Inside a robot's hollow cast arm, cable bundles and an air hose must be strapped down so that they don't rub on the walls as the arm swings. Each bracket stands on a flat pad, 76 x 44 mm, and is held by two M6 x 25 screws, 24 mm apart, that come from outside through 18 mm of wall; a hand reaches the inside only through the arm's end openings and can't hold nuts there. The lines pass on either side of the bracket, with their middles 17 to 20 mm from its centre line and 32 to 58 mm off the pad, and load it only with their weight and tug. Four go into each robot, so 6,000 a year.

Nobody can hold a nut inside the arm, so the bracket has to be its own nut. That sets the thickness: 6 mm of S355 gives an M6 thread a full diameter of engagement. The 25 mm screws pass 18 mm of wall and reach right through it.

It is a laser-cut strip, 20 mm wide, with one 90° bend at 10 mm inside radius. The two threads are drilled and tapped 24 mm apart in the foot after bending: the middle of the second is only 4.5 mm from the start of the bend, which would pull a hole cut in the flat strip out of round. No screw head lies on the foot, so the second thread can sit close to the bend and the foot stays on its pad.

The standing leg is 58 mm long beyond the bend and ends 74 mm off the pad. That covers the straps' whole range of heights. At 20 mm wide it fits between the bundles, and a strap goes round the leg and one bundle. Zinc plating protects it.

The model, in CadQuery:

```python
"""Arm cable bracket."""

import cadquery as cq

TIE_PITCH = 24  # between the two M6 of every cable bracket
BEND_RADIUS = 10

thick, width, legs = 6, 20, (38.5, 58)
FOOT_HOLES = [(10, 0), (10 + TIE_PITCH, 0)]

outer = BEND_RADIUS + thick
back = legs[0] + outer
end = outer + legs[1]

strip = (
    cq.Workplane("XZ")
    .moveTo(0, 0)
    .lineTo(legs[0], 0)
    .tangentArcPoint((back, outer), relative=False)
    .lineTo(back, end)
    .lineTo(back - thick, end)
    .lineTo(back - thick, outer)
    .tangentArcPoint((legs[0], thick), relative=False)
    .lineTo(0, thick)
    .close()
    .extrude(width / 2, both=True)
)

# screws
strip = strip.cut(
    cq.Workplane("XY").pushPoints(FOOT_HOLES).circle(6 / 2).extrude(thick)
)

result = strip
```
